An upright slide's weight is carried by air cylinders beside it. On the far side, this piece joins the slide's fixed base to the plate that holds the cylinder. Five a year.

Datum: the base's side face (y 0, outward positive), the cylinder plate's front face (x 0, forward negative) and its lower edge (z 0).
- The base's side spans x -9 to 15, with M4 threads at x -4.5 and z 13, 59 and 112.
- The cylinder plate is 14 mm thick and 126 mm high. Its edge stands at y 11, with M5 threads at x 7 and z 28, 74 and 98.
- A carriage runs ahead of x -10, its side also at y 0; it must not be touched.
- A lifting arm crosses ahead of x -26 and comes down to about z 76.
- The cylinder pushes down with 28 N at y 75.

The load is small: 28 N x 75 mm = 2.1 N m, which pulls the top screw with about 2,100/112 = 19 N. Clearances shape the piece more than strength does. It is milled from 11 mm of 6061 aluminium, 50 x 126 mm, and anodised.

The thickness bridges the gap between base and cylinder plate. The M5 screws go in from the inner face, which then lies against the base, so their heads sink 5.5 mm and leave 5.5 mm beneath. The M4 screws go in from outside, with heads sunk 4.5 mm, after the cylinder plate is on.

Ahead of x -9 the inner face is relieved by 1 mm, because the carriage's side runs in line with the base's. The upper front corner is cut away ahead of x -24 and above z 73, which lets the lifting arm come down. The lower front corner has a notch too.

CAD program (CadQuery, mm):

```python
"""Far cheek."""

import cadquery as cq

CLEARANCE = {2: 2.4, 2.5: 2.9, 3: 3.4, 4: 4.5, 5: 5.5, 6: 6.6, 8: 9}
COUNTERBORE = {3: 6.5, 4: 8.2, 5: 10, 6: 11, 8: 15}
COLUMN_X = 328
WALL_H = 24
BALANCE_X = 313
BALANCE_H = 126
BALANCE_T = 14
CHEEK_T, CHEEK_FRONT, CHEEK_NOTCH, CHEEK_ARM_WAY = 11, -36, (-17, 34), (-24, 73)
CHEEK_HOLES, BALANCE_HOLES = (-4.5, (13, 59, 112)), (BALANCE_T / 2, (28, 74, 98))


def head_room(m):
    return m + 0.5


def make_far_cheek():
    """Its inner face lies on the Z base, and is relieved beside the moving carriage."""
    (notch_x, notch_z), (way_x, way_z) = CHEEK_NOTCH, CHEEK_ARM_WAY
    outline = [
        (notch_x, 0),
        (BALANCE_T, 0),
        (BALANCE_T, BALANCE_H),
        (way_x, BALANCE_H),  # the lift arm comes down here
        (way_x, way_z),
        (CHEEK_FRONT, way_z),
        (CHEEK_FRONT, notch_z),
        (notch_x, notch_z),
    ]
    inner_corners = cq.selectors.NearestToPointSelector(
        (notch_x, CHEEK_T / 2, notch_z)
    ) + cq.selectors.NearestToPointSelector((way_x, CHEEK_T / 2, way_z))
    relief = cq.Workplane("XY").box(
        COLUMN_X - WALL_H - BALANCE_X - CHEEK_FRONT, 1, BALANCE_H, centered=False
    ).translate((CHEEK_FRONT, 0, 0))

    return (
        cq.Workplane("XZ")
        .polyline(outline)
        .close()
        .extrude(-CHEEK_T)
        .edges(inner_corners)
        .fillet(5)
        .cut(relief)
        .copyWorkplane(cq.Workplane("ZX", origin=(0, CHEEK_T, 0)))
        .pushPoints([(z, CHEEK_HOLES[0]) for z in CHEEK_HOLES[1]])
        .cboreHole(CLEARANCE[4], COUNTERBORE[4], head_room(4))
        .copyWorkplane(cq.Workplane("XZ"))
        .pushPoints([(BALANCE_HOLES[0], z) for z in BALANCE_HOLES[1]])
        .cboreHole(CLEARANCE[5], COUNTERBORE[5], head_room(5))
    )


result = make_far_cheek()
```
